Inside a robot's wrist, a small shaft carries the last axis's drive from a mitre gear to a spur gear. It runs inside a tube that turns on its own. Distances are from the mitre gears' apex, in mm.

- Mitre gear: bore 8 with a flat 0.5 deep, from 10 to 18.
- Spur gear: the same bore, from 60 to 66.
- Two bronze bushes in the tube, bore 10.01, from 19.6 to 35.6 and from 42.4 to 58.4.
- A 1.5 mm thrust washer, bore 10.2, between each gear and the tube's end.
- Torque 0.6 N m at peak, about 4,200 rpm.
- Neither gear may shift along the shaft, as that would change the mesh.
- Greased; 400 a year.

The torque is tiny: 0.6 N m in an 8 mm shaft gives about 6 MPa. The bushes, the gear bores and wear decide the rest. I saw it from 42CrMo4 bar, turn the ends and grind the seats.

The middle is 9.97 mm, which runs with 0.04 mm of play in the bushes. It stretches from 18 to 60, so its two shoulders are the stops for the gears and keep them 42 mm apart. With the thrust washers in place, 0.2 mm of end play remains, and graded washers can trim it.

Both ends step down to 8.012 mm for a snug seat, with a 0.5 mm flat to drive the gear. Each seat has a relief turned at its shoulder, 1 mm wide and 0.2 mm deep, in which the grinding wheel runs out. In a plain corner the wheel would leave a fillet of about 0.2 mm, and the gear might ride on that and miss its shoulder. The relief leaves 7.6 mm of shaft round the screw's thread, where the peak torque still gives under 10 MPa.

Each end stops 0.5 mm short of its gear's face and has an M4 thread, 8 mm deep. A screw with a large washer then pulls the gear hard against its shoulder, which a flat alone would not do.

The model, in build123d:

```python
"""Cross shaft."""

import math
from typing import NamedTuple
from build123d import *

PITCH = {3: 0.5, 4: 0.7, 5: 0.8, 6: 1, 8: 1.25, 10: 1.5, 12: 1.75, 16: 2, 20: 2.5}
CLEARANCE = {3: 3.4, 4: 4.5, 5: 5.5, 6: 6.6, 8: 9, 10: 11, 12: 13.5, 16: 18}


def sign(way):
    return 1 if way[0] == "+" else -1


def across(axis, level=0, a=0, b=0):
    """The plane square to an axis."""
    origin = {"X": (level, a, b), "Y": (a, level, b), "Z": (a, b, level)}[axis]
    plane = {"X": Plane.YZ, "Y": Plane.XZ, "Z": Plane.XY}[axis]
    return Plane(origin, plane.x_dir, plane.z_dir)


def at(way, level=0, a=0, b=0):
    """A place whose z points that way."""
    plane = across(way[1], level, a, b)
    return Location(Plane(plane.origin, plane.x_dir, [sign(way) * (k == way[1]) for k in "XYZ"]))


def grid(first, second):
    return [(a, b) for a in first for b in second]


class Hub(NamedTuple):
    a: float
    b: float
    r: float


def box(a0, a1, b0, b1, r=0):
    return [(a0, b0, r), (a1, b0, r), (a1, b1, r), (a0, b1, r)]


class Holes(NamedTuple):
    """Equal holes. kind: drill, flat (a counterbore), ream or tap; a blind one ends in the drill's point."""
    name: str
    way: str
    level: float
    spots: list
    d: float
    depth: float
    kind: str = "drill"
    through: bool = True
    fine: float = 0

    @property
    def pitch(self):
        return self.fine or PITCH[self.d]

    @property
    def pilot(self):
        """Diameter and full depth of the drilled hole."""
        if self.kind == "tap":
            return self.d - self.pitch, self.depth + 2 * self.pitch
        return (self.d - 0.2, self.depth + 1) if self.kind == "ream" else (self.d, self.depth)


class Screws(NamedTuple):
    """Equal screws whose heads bear at a level, and whose threads begin after the grip."""
    d: int
    length: int
    way: str
    level: float
    spots: list
    grip: float
    norm: str = "ISO4762"

    def clear(self, start=0, depth=None):
        return Holes(f"M{self.d} clearance", self.way, self.level - sign(self.way) * start, self.spots, CLEARANCE[self.d], depth or self.grip - start)

    def tapped(self, wall=None):
        depth = wall or math.ceil(self.length - self.grip + 2 * PITCH[self.d])
        return Holes(f"M{self.d} threads", self.way, self.level - sign(self.way) * self.grip, self.spots, self.d, depth, "tap", bool(wall))

    def sunk(self, d, depth):
        return Holes(f"M{self.d} seats", self.way, self.level + sign(self.way) * depth, self.spots, d, depth, "flat", False)

    def seen(self, way, level, spots=None):
        """The same screws in another piece's coordinates."""
        return self._replace(way=way, level=level, spots=spots or self.spots)


def draw_screw(way, face):
    """The screw with a large washer that draws a shaft into a hub; the shaft ends behind the hub's face."""
    washer = END_WASHERS[4][2]
    return Screws(4, 8, way, face + sign(way) * washer, [(0, 0)], washer + DRAW, "ISO7380")


class Round(NamedTuple):
    """A turned piece: its outside and its bore as (radius, z), both with z rising."""
    outside: list
    inside: list = ()

    @property
    def profile(self):
        return [*self.outside, *(self.inside or [(0, self.outside[0][1]), (0, self.outside[-1][1])])[::-1]]


def shaft(*steps, chamfer=0.5):
    """z, diameter, z, diameter, ... z as a profile with both ends chamfered."""
    points = [(d / 2, z) for start, d, end in zip(steps[::2], steps[1::2], steps[2::2]) for z in (start, end)]
    (r0, z0), (r1, z1), c = points[0], points[-1], abs(chamfer)
    return [(r0 - chamfer, z0), (r0, z0 + c), *points[1:-1], (r1, z1 - c), (r1 - chamfer, z1)] if c else points


class Spur(NamedTuple):
    module: float
    teeth: int
    start: float
    end: float

    @property
    def tip(self):
        return self.module * (self.teeth + 2) / 2


class Mitre(NamedTuple):
    module: float
    teeth: int
    face: float
    front: float
    back: float
    hub: float
    bore: float


SNUG = 0.012  # over the gears' 8 mm bore: m6, a light press fit
DRAW = 0.5  # from a shaft's end to the face of its hub
END_WASHERS = {10: (10.5, 30, 2.5), 8: (9, 28, 3), 5: (5.5, 18, 2), 4: (4.3, 12, 1)}  # ISO 7094 and 7093
FLAT = 0.5
SMALL_MITRE = Mitre(1.25, 20, 5, 10, 18, 14, 8)
WRIST_GEAR = Spur(1, 32, 0, 6)
GEAR_ROWS = (52, 60)
GEAR_FACE = GEAR_ROWS[1] + WRIST_GEAR.end
SEAT_D = SMALL_MITRE.bore + SNUG
RELIEF = (1, 0.2)  # wide and deep, at each shoulder: the grinding wheel runs out in it, so the gear meets its stop
JOURNAL_D = 9.97  # e6, in bushes that are H7 once pressed in
MITRE_SCREW = draw_screw("-Z", SMALL_MITRE.front)
GEAR_SCREW = draw_screw("+Z", GEAR_FACE)
INNER_SHAFT = Round(shaft(SMALL_MITRE.front + DRAW, SEAT_D, SMALL_MITRE.back - RELIEF[0], SEAT_D - 2 * RELIEF[1], SMALL_MITRE.back, JOURNAL_D,
                          GEAR_ROWS[1], SEAT_D - 2 * RELIEF[1], GEAR_ROWS[1] + RELIEF[0], SEAT_D, GEAR_FACE - DRAW))
INNER_SHAFT_FLATS, INNER_SHAFT_THREADS = [(SMALL_MITRE.front, SMALL_MITRE.back), (GEAR_ROWS[1], GEAR_FACE + 1)], [MITRE_SCREW.tapped(), GEAR_SCREW.tapped()]


def arcs(corners, inset=0):
    """An outline, anticlockwise, as (start, middle, end, centre, radius) of each corner; hollow corners have a negative radius."""
    pairs = list(zip(corners, corners[1:] + corners[:1]))
    if sum(p[0] * q[1] - q[0] * p[1] for p, q in pairs) < -1e-6:
        return arcs(corners[::-1], inset)
    headings = []
    for p, q in pairs:
        step = (p.r if isinstance(p, Hub) else 0) - (q.r if isinstance(q, Hub) else 0)
        headings.append(math.atan2(q[1] - p[1], q[0] - p[0]) + math.asin(step / math.dist(p[:2], q[:2])))
    found = []
    for k, corner in enumerate(corners):
        before = headings[k - 1]
        turn = (headings[k] - before) % math.tau
        if not isinstance(corner, Hub) and turn > math.pi:
            turn -= math.tau
        normals = [Vector(math.sin(before + turn * f), -math.cos(before + turn * f)) for f in (0, 0.5, 1)]
        if isinstance(corner, Hub):
            centre, radius = Vector(*corner[:2]), corner.r - inset
        else:
            side = math.copysign(1, turn)
            radius = side * max(corner[2] - side * inset, 0.5) if any(corner[2:]) else 0
            centre = Vector(*corner[:2]) - normals[1] * ((inset + radius) / math.cos(turn / 2))
        found.append((*(centre + n * radius for n in normals), centre, radius))
    return found


def outline(corners, inset=0):
    """The face inside an outline."""
    if len(corners) == 1:
        return Face(Wire.make_circle(corners[0].r - inset, Plane((*corners[0][:2], 0))))
    rounds, edges = arcs(corners, inset), []
    for (start, middle, end, _, radius), following in zip(rounds, rounds[1:] + rounds[:1]):
        if radius:
            edges.append(Edge.make_three_point_arc(start, middle, end))
        edges.append(Edge.make_line(end, following[0]))
    return Face(Wire(edges))


def prism(axis, corners, start, end, mode=Mode.ADD, inset=0):
    return extrude(across(axis, min(start, end)) * outline(corners, inset), abs(end - start), dir=[k == axis for k in "XYZ"], mode=mode)


def turned(axis, profile, a=0, b=0, mode=Mode.ADD):
    """Revolves an outline of (radius, level)."""
    place = Plane(at("+" + axis, 0, a, b))
    return revolve(place.location * (Plane.XZ * outline(profile)), Axis(place.origin, place.z_dir), mode=mode)


def drilled(patterns, places=(Location(),)):
    tools = []
    for holes in patterns:
        pilot, deep = holes.pilot
        profile = [(0, 0), (holes.d / 2, 0), (holes.d / 2, -holes.depth)]
        if holes.through or holes.kind == "flat":
            profile.append((0, -holes.depth))
        else:
            profile += [(pilot / 2, -holes.depth), (pilot / 2, -deep)] * (deep > holes.depth) + [(0, -deep - pilot / 2 * math.tan(math.radians(20)))]
        hole = turned("Z", profile, mode=Mode.PRIVATE)
        tools += [place * at(holes.way, holes.level, *spot) * hole for place, spot in grid(places, holes.spots)]
    if tools:
        add(tools, mode=Mode.SUBTRACT)


def flat(d, start, end):
    """The flat that drives a gear."""
    prism("Z", box(d / 2 - FLAT, d, -d, d), start, end, Mode.SUBTRACT)


shape = INNER_SHAFT
d = SMALL_MITRE.bore
flats = INNER_SHAFT_FLATS
holes = INNER_SHAFT_THREADS

with BuildPart() as piece:
    turned("Z", shape.profile)
    for span in flats:
        flat(d, *span)
    drilled(holes)

result = piece.part
```
